A serving robot's two hands hold the part that carries the upper tray on top and the lower one on struts beneath, 5 kg each. Positions are from the robot's centre line and, forward, from its drive axle. Each hand takes two M5 screws from above, 150.7 mm out at 123 forward and 143.1 out at 182.6; nothing may stand proud under the tray. The struts hang on M4 screws 179.5 mm out, at 110 and 290 forward. Two sensor holders use M3 screws at 123 and 147 out, 290 forward. The tray has two 20 mm stud heads on the centre line, at 140 and 240 forward, clamped by 30 mm thumb nuts from below. Staff lift the tray off daily and touch the edges. 300 a year.

Everything meets in one plane, so a flat plate does it: steel, laser-cut, 378 x 213 x 5 mm. Five millimetres sink the M5 heads, whose countersinks are 2.3 mm deep, and give full threads for the M4 and M3 screws without nuts.

Two windows of 95 x 165 mm take out weight where no load runs. They leave sides 74 mm wide, which hold the hand and strut screws, and a 40 mm bar in the middle for the tray's studs. The load ahead of the front hand screws bends each side with about 3 N m, or 3,000 / 262 = 11 MPa.

The stud heads drop into 20.5 mm holes, so the tray finds its place by itself and lies flat. Outer corners have an 8 mm radius for the hands; the edges are broken after cutting, then powder coated.

The part in CadQuery (millimetres):

```python
"""Tray frame."""

import math
import cadquery as cq

SHOULDER = cq.Vector(182, 125, 1167)
ARM_YAW = 7.2
HAND_U = 280
HAND_SCREW_PITCH = 60
FRAME_T, FRAME_W, FRAME_YS, FRAME_WINDOW, FRAME_BAR = 5, 378, (-305, -92), (95, 165), 40
FRAME_R = 8
FRAME_WINDOW_R = 20
TRAY_STUD_HEAD = (20, 1.5)
TRAY_STUD_YS = (-240, -140)
STRUT_SCREW_X = 179.5
STRUT_TOP_SCREW_YS = (-290, -110)
INFRARED_X = 135
INFRARED_Y = -290
INFRARED_PITCH = 24


def arm_plane(hand):
    """The plane of the left (1) or right (-1) arm: x forward, y up, from the shoulder."""
    forward = cq.Vector(-hand * math.sin(math.radians(ARM_YAW)), -math.cos(math.radians(ARM_YAW)), 0)
    return cq.Plane((hand * SHOULDER.x, SHOULDER.y, SHOULDER.z), xDir=forward, normal=forward.cross(cq.Vector(0, 0, 1)))


HAND_SCREWS = [arm_plane(hand).toWorldCoords((HAND_U + s * HAND_SCREW_PITCH / 2, 0, 0)).toTuple()[:2] for hand in (1, -1) for s in (1, -1)]
STRUT_TOP_SCREWS = [(s * STRUT_SCREW_X, y) for s in (1, -1) for y in STRUT_TOP_SCREW_YS]
INFRARED_SCREWS = [(s * INFRARED_X + k * INFRARED_PITCH / 2, INFRARED_Y) for s in (1, -1) for k in (1, -1)]
TRAY_STUDS = [(0, y) for y in TRAY_STUD_YS]
COUNTERSINK = 11.2  # ISO 10642 M5

frame_y = sum(FRAME_YS) / 2

windows = (
    cq.Workplane("XY", origin=(0, frame_y, 0))
    .rarray(FRAME_WINDOW[0] + FRAME_BAR, 1, 2, 1)
    .rect(*FRAME_WINDOW)
    .extrude(-FRAME_T)
    .edges("|Z")
    .fillet(FRAME_WINDOW_R)
)

result = (
    cq.Workplane("XY")
    .moveTo(0, frame_y)
    .rect(FRAME_W, FRAME_YS[1] - FRAME_YS[0])
    .extrude(-FRAME_T)
    .edges("|Z")
    .fillet(FRAME_R)
    .cut(windows)
)

for places, d in ((STRUT_TOP_SCREWS, 4), (INFRARED_SCREWS, 3), (TRAY_STUDS, TRAY_STUD_HEAD[0] + 0.5)):
    result = result.pushPoints(places).hole(d)

result = result.pushPoints(HAND_SCREWS).cskHole(6.6, COUNTERSINK, 90)
```
